- Soft edge for the chamfered front corner of an indoor driverless vehicle, to spare walls and door frames.
- The chamfer is a steel face, painted, 59.3 mm long to the sharp corner, at 35° to the front. It is flat but for the last 2.5 mm, where the sheet bends into the front with an outside radius of 8 mm. Its lower edge is 30 mm above the floor.
- A 12 mm thick steel beam backs the face from 30 to 42 mm above the floor; the hardest knocks should land there.
- Similar edging continues along the sides and the front, another 1.6 m on each vehicle, and should look like one line.
- Charging contacts 17 mm high pass underneath.
- It may stand out 10 mm from the face. No holes may be made in the steel.
- Mopped floors, disinfectant, room temperature.
- Two per vehicle, 100 a year.

At 57 mm each, a year's corner pieces need less than 6 m of rubber, so a mould makes no sense. One extruded EPDM profile serves sides, front and corners, and this piece is simply sawn from it. EPDM stands water and common cleaning agents.

The profile is 30 high and 7 thick. It sits from 22 to 52 mm above the floor: 5 mm over the charging contacts, and across the full height of the beam behind the steel. It hangs 8 mm below the face, which leaves a band 22 mm high for bonding.

Both outer edges are bevelled, so that the strip slides off an obstacle instead of being peeled away. The ends are cut square, and the length leaves 1 mm to each edge of the chamfer, taken to the sharp corner. At the front the last 1.5 mm of the strip lie over the bend, where the steel falls away by 0.15 mm; the adhesive fills that.

The part in build123d (millimetres):

```python
"""Corner bumper."""

import math
from build123d import *

HALF = 400  # half the vehicle's width, over its steel sides
SIDE_END = 452  # where the side faces end and the chamfers begin
CHAMFER_SLOPE = 0.7  # x gained for each mm inward
BASE_FRONT = 486
BUMPER_Z, BUMPER_T = (22, 52), 7
CHAMFER_ANGLE = math.degrees(math.atan(CHAMFER_SLOPE))


def chamfer_y(x):
    """How far the chamfer lies from the vehicle's middle at x."""
    return HALF - (x - SIDE_END) / CHAMFER_SLOPE


def outline(plane, corners):
    """A polygon; a corner (u, v, r) is rounded."""
    with BuildSketch() as sketch:
        Polygon(*[c[:2] for c in corners], align=None)
        for u, v, radius in (c for c in corners if len(c) > 2):
            fillet(sketch.vertices().sort_by_distance((u, v, 0))[0], radius)
    return plane * sketch.sketch


def slab(plane, corners, thickness, mode=Mode.ADD):
    extrude(outline(plane, corners), amount=thickness, dir=plane.z_dir, mode=mode)


BUMPER_SECTION = [(0, BUMPER_Z[0]), (0, BUMPER_Z[1]), (-2, BUMPER_Z[1]), (-BUMPER_T, BUMPER_Z[1] - 6), (-BUMPER_T, BUMPER_Z[0] + 3), (-4, BUMPER_Z[0])]


def bumper(length, mitres):
    """A rubber strip along x, its back on y = 0 and its face toward -y; each end is mitred by so many degrees."""
    reach = [BUMPER_T * math.tan(math.radians(m)) for m in mitres]
    with BuildPart() as part:
        slab(Plane.YZ.offset(-length), BUMPER_SECTION, 2 * length)
        slab(Plane.XY, [(-length / 2, 0), (-length / 2 - reach[0], -BUMPER_T), (length / 2 + reach[1], -BUMPER_T), (length / 2, 0)], 2 * BUMPER_Z[1], Mode.INTERSECT)
    return part.part


BUMPER_START = 10
BUMPERS = {"side": (SIDE_END - BUMPER_START, (-35, -35)), "corner": ((BASE_FRONT - SIDE_END) / math.sin(math.radians(CHAMFER_ANGLE)) - 2, (0, 0)), "front": (2 * chamfer_y(BASE_FRONT) - 2, (0, 0))}

result = bumper(*BUMPERS['corner'])
```
